- Former for the 24 V coil that releases a servo motor's holding brake.
- It lies in a ring-shaped well in a steel body: 40 mm inner and 58 mm outer diameter, 18 mm deep from the pole face.
- An armature closes onto the pole face, so nothing may stand above it.
- Winding: about 1,100 turns of 0.28 mm enamelled wire, wound on the former outside the body.
- Both coil leads leave through a 4 mm hole in the well's floor, at 24.5 mm radius.
- The finished coil is potted in the well. Coil temperature is about 120 °C.
- Every millimetre of winding space counts for the brake's pull.
- 10,000 a year.

Thin walls that insulate at 120 °C call for a moulding in PBT with 30% glass.

The spool is 17.4 mm long, so it sits 0.6 mm below the pole face, and it clears the well by 0.2 mm all round, inside and out. Cheeks are 0.8 mm thick at the rim and thicken a little toward the barrel. That leaves a winding space of about 7.4 x 15.2 mm, or 112 mm². The bare wire takes 1,100 x 0.0616 = 68 mm² of it, a fill of 60%, which takes neat winding.

A slot 4 mm wide in the rear cheek lets both leads drop straight into the hole in the floor.

With only 0.2 mm round the cheeks, a gate mark on the rim would jam in the well. The rim therefore has a flat, 0.4 mm deep, where the gate sits. It gives the mark 0.6 mm of room.

CAD program (FreeCAD, mm):

```python
"""Brake bobbin. z = 0 is its front end, 0.6 mm below the pole face, and z runs toward the well's floor."""

import math
import FreeCAD as App
import Part
from FreeCAD import Vector

DRAFT = 1.5
WELL_IN, WELL_OUT, WELL_DEPTH = 40, 58, 18
BOBBIN_WALL, BOBBIN_L, BOBBIN_PLAY, BRAKE_LEAD_HOLE = 0.8, WELL_DEPTH - 0.6, 0.2, 4
BOBBIN_GATE_FLAT = 0.4  # sinks the gate, whose vestige stands up to 0.5 proud, clear of the well's wall


def tan(angle):
    return math.tan(math.radians(angle))


def section(*corners):
    """A half section through (radius, z), to be revolved about z."""
    points = [Vector(r, 0, z) for r, z in corners]
    return Part.Face(Part.makePolygon(points + points[:1]))


BOBBIN_IN, BOBBIN_OUT = WELL_IN / 2 + BOBBIN_PLAY, WELL_OUT / 2 - BOBBIN_PLAY
BOBBIN_BARREL = BOBBIN_IN + BOBBIN_WALL + 0.2
BOBBIN_GATE_R = BOBBIN_OUT - BOBBIN_GATE_FLAT

cheek, lean = BOBBIN_WALL, (BOBBIN_OUT - BOBBIN_BARREL) * tan(2)
bobbin = section((BOBBIN_IN + 0.2, 0), (BOBBIN_OUT, 0), (BOBBIN_OUT, cheek), (BOBBIN_BARREL, cheek + lean), (BOBBIN_BARREL, BOBBIN_L - cheek - lean),
                 (BOBBIN_OUT, BOBBIN_L - cheek), (BOBBIN_OUT, BOBBIN_L), (BOBBIN_IN, BOBBIN_L)).revolve(Vector(0, 0, 0), Vector(0, 0, 1), 360)
# both ends of the barrel, where it meets the cheeks
roots = [e for e in bobbin.Edges if isinstance(e.Curve, Part.Circle) and abs(e.Curve.Radius - BOBBIN_BARREL) < 1e-4]
bobbin = bobbin.makeFillet(0.4, roots)

# way for the leads
leads = Part.makeBox(BRAKE_LEAD_HOLE, BOBBIN_OUT, 4 * cheek, Vector(-BRAKE_LEAD_HOLE / 2, BOBBIN_BARREL + 0.5, BOBBIN_L - 2 * cheek))
bobbin = bobbin.cut(leads)

# flat for the gate, drafted both ways from the parting
end = BOBBIN_GATE_R - BOBBIN_OUT * tan(DRAFT)
flat = Part.makePolygon([Vector(BOBBIN_GATE_R, 0, 0), Vector(end, -BOBBIN_OUT, 0), Vector(WELL_OUT, 0, 0),
                         Vector(end, BOBBIN_OUT, 0), Vector(BOBBIN_GATE_R, 0, 0)])
bobbin = bobbin.cut(Part.Face(flat).extrude(Vector(0, 0, BOBBIN_L)))

result = bobbin
Part.show(result)
```
